A sensing slot 24 mm high runs round the front and sides of a lobby robot's base, and behind it, on each side, turns a drive wheel. Children will put fingers in. Design the piece that keeps them off the tyre.

Datum: the wheel's middle, x outboard, y fore and aft, z up from the top of the shelf that forms the slot's lower edge.

- The tyre is 140 mm in diameter and fills x = -22 to 22. Its centre lies at z = -28 and can rise 8 mm.
- The shelf is painted ABS. Its edge runs along x = 26 beside the wheel, and the flat outboard of it is at least 12 mm wide from y = -60 to 60.
- The slot's upper edge is at z = 24.

Expect about 20 N from a fingertip. The same piece should fit left and right. One hundred a year.

Fingers can come from the side and slantwise from both ends, so the guard is a U round the upper part of the tyre. At 100 a year a mould isn't worth having. I print it in PA12, which is tough and needs no draft.

The long wall stands at x = 26, on the shelf's edge, 4 mm outside the tyre. The two returns stand at y = ±73. With the wheel fully up, the tyre at shelf height reaches y = ±67, so 6 mm remain. The returns run inboard to x = -19, across nearly the whole tyre.

Walls are 5 mm thick and 23 mm high, which closes the slot but stays 1 mm short of its upper edge. If 20 N at the top spreads over 50 mm of wall, the foot of the wall sees 20 x 20.5 / 208 = 2 MPa.

The returns set that thickness, for inboard of the shelf's edge they hang free for up to 45 mm. With a modulus of 1700 MPa, 20 N at the free end would bend a 2.5 mm wall by 20 x 45³ / (3 x 1700 x 30) = 12 mm. Only 6 mm are free, so a finger could press the guard onto the tyre. At 5 mm the bend is 20 x 45³ / (3 x 1700 x 240) = 1.5 mm. The thickness lies on the outside, so the tyre keeps its room; the flange ends 11 mm from the shelf's edge, still on the flat.

A flange 110 mm long reaches 6 mm outward from the wall and gives the glue a flat face on the shelf. The shape is symmetrical fore and aft, so half a turn makes it fit the other side.

The part in CadQuery (millimetres):

```python
"""Wheel guard. x starts at the robot's centre line, 185 mm inboard of the wheel's middle; y and z are the brief's."""

import cadquery as cq

SEAM = 0.3
CAP_WALL = 2.5  # printed covers that are kicked or leant on
SLOT_LOW = 98
SLOT_HIGH = 122
PANEL_HALF = 90
SHELF_CUT = ((PANEL_HALF + SEAM, -150), (175, -150), (211, -130), (211, 22), (150, 34), (118, 95), (112, 176))
GUARD_HALF, GUARD_FROM, GUARD_FOOT = 73, 166, (6, 55)  # keeps fingers in the laser slot off the tyres
GUARD_WALL = 5  # a finger can't bend the free returns onto the tyre


def rounded_block(x1, half, height, radius):
    """A box from GUARD_FROM to x1, with its two upright edges at x1 rounded."""
    return (
        cq.Workplane("XY", origin=(GUARD_FROM, 0, 0))
        .box(x1 - GUARD_FROM, 2 * half, height, centered=(False, True, False))
        .edges("|Z and >X")
        .fillet(radius)
    )


inner, high = SHELF_CUT[2][0], SLOT_HIGH - SLOT_LOW - 1

foot = cq.Workplane("XY", origin=(inner, 0, 0)).box(
    GUARD_WALL + GUARD_FOOT[0], 2 * GUARD_FOOT[1], CAP_WALL, centered=(False, True, False)
)
guard = (
    rounded_block(inner + GUARD_WALL, GUARD_HALF + GUARD_WALL, high, 4 + GUARD_WALL)
    .cut(rounded_block(inner, GUARD_HALF, high, 4))
    .union(foot)
)

result = guard
```
